- Bolts a heated wafer chuck to a tool's cooled stem and seals it: air inside, vacuum outside and below.
- Datum: the mounting face; depths run towards the chuck.
- Tool side: six M4 screws on Ø80, 60° apart; a Ø4 dowel on the same circle, midway between two of them; an O-ring lying between Ø86 and Ø94.
- Chuck side: a Kovar tube, Ø69.6 outside and Ø68 inside, ends 5 mm deep. It needs a vacuum-tight joint that can be reached only from inside, and must flex freely beyond it.
- A hot ceramic ring, Ø88.5, has its top 21.6 mm deep and must not be touched.
- Wires and fittings need a clear opening of Ø60.
- Runs at up to 150 °C. 200 a year.

To be welded to the tube without a mismatch in growth, the ring is Kovar too. It is turned to Ø96 × 20, which leaves 1.6 mm to the hot ceramic.

A 5 mm lip with a Ø68 bore stops the tube and lies flush with its inside, so a laser can reach the seam. The seat round the tube is Ø69.8 and only 0.5 long, and the weld melts all of it. Below it the bore opens to Ø72, and the tube is free to flex.

The screw holes are blind, threaded 8 deep and drilled 11, because through holes would let air into the vacuum. The dowel hole is 6 deep. Outside the screws a plain land from Ø84.8 to Ø95.4 takes the O-ring. The holes are drilled after welding, so they come true to the chuck and not to the weld.

The part in OpenSCAD (millimetres):

```openscad
// Mounting ring. z = 0 is its chuck side; the mounting face, the brief's datum, is on top at z = RING_H.

$fn = 192;

EDGE = 0.3;
WALL = 0.8;
RING_D = 96;
RING_BORE = 68;
RING_H = 20;
LIP_H = 5;
// the weld melts the whole seat; below it the sleeve is free to flex
SEAT_H = 0.5;
SEAT_PLAY = 0.2;
RING_CLEAR_D = 72;
// M4, for the tool's stem
BOLTS = 6;
BOLT_CIRCLE = 80;
BOLT_D = 4;
BOLT_SINK = 4.8;
BOLT_CORE = 3.3;
BOLT_TAPPED = 8;
BOLT_DRILLED = 11;
DOWEL_D = 4;
DOWEL_ANGLE = -30;
DOWEL_DEPTH = 6;
SLEEVE_D = RING_BORE + 2 * WALL;
SEAT_D = SLEEVE_D + SEAT_PLAY;
EPS = 0.01;

// Places its children on the bolt circle, at the top face.
module polar(angle) {
    rotate([0, 0, angle])
        translate([BOLT_CIRCLE / 2, 0, RING_H])
            children();
}

// Blind hole, down from z = 0.
module hole(d, depth) {
    translate([0, 0, -depth])
        cylinder(d = d, h = depth + EPS);
}

module bolt_hole() {
    hole(BOLT_D, BOLT_TAPPED);
    hole(BOLT_CORE, BOLT_DRILLED);
    // 90 degree countersink
    translate([0, 0, -BOLT_SINK / 2])
        cylinder(r1 = 0, r2 = BOLT_SINK / 2 + EPS, h = BOLT_SINK / 2 + EPS);
}

module ring_body() {
    rotate_extrude()
        polygon([
            [RING_D / 2 - EDGE, 0],
            [RING_D / 2, EDGE],
            [RING_D / 2, RING_H - EDGE],
            [RING_D / 2 - EDGE, RING_H],
            [RING_BORE / 2 + EDGE, RING_H],
            [RING_BORE / 2, RING_H - EDGE],
            [RING_BORE / 2, RING_H - LIP_H],
            [SEAT_D / 2, RING_H - LIP_H],
            [SEAT_D / 2, RING_H - LIP_H - SEAT_H],
            [RING_CLEAR_D / 2, RING_H - LIP_H - SEAT_H],
            [RING_CLEAR_D / 2, EDGE],
            [RING_CLEAR_D / 2 + EDGE, 0]
        ]);
}

module ring() {
    difference() {
        ring_body();
        for (k = [0 : BOLTS - 1])
            polar(k * 360 / BOLTS) bolt_hole();
        polar(DOWEL_ANGLE) hole(DOWEL_D, DOWEL_DEPTH);
    }
}

ring();
```
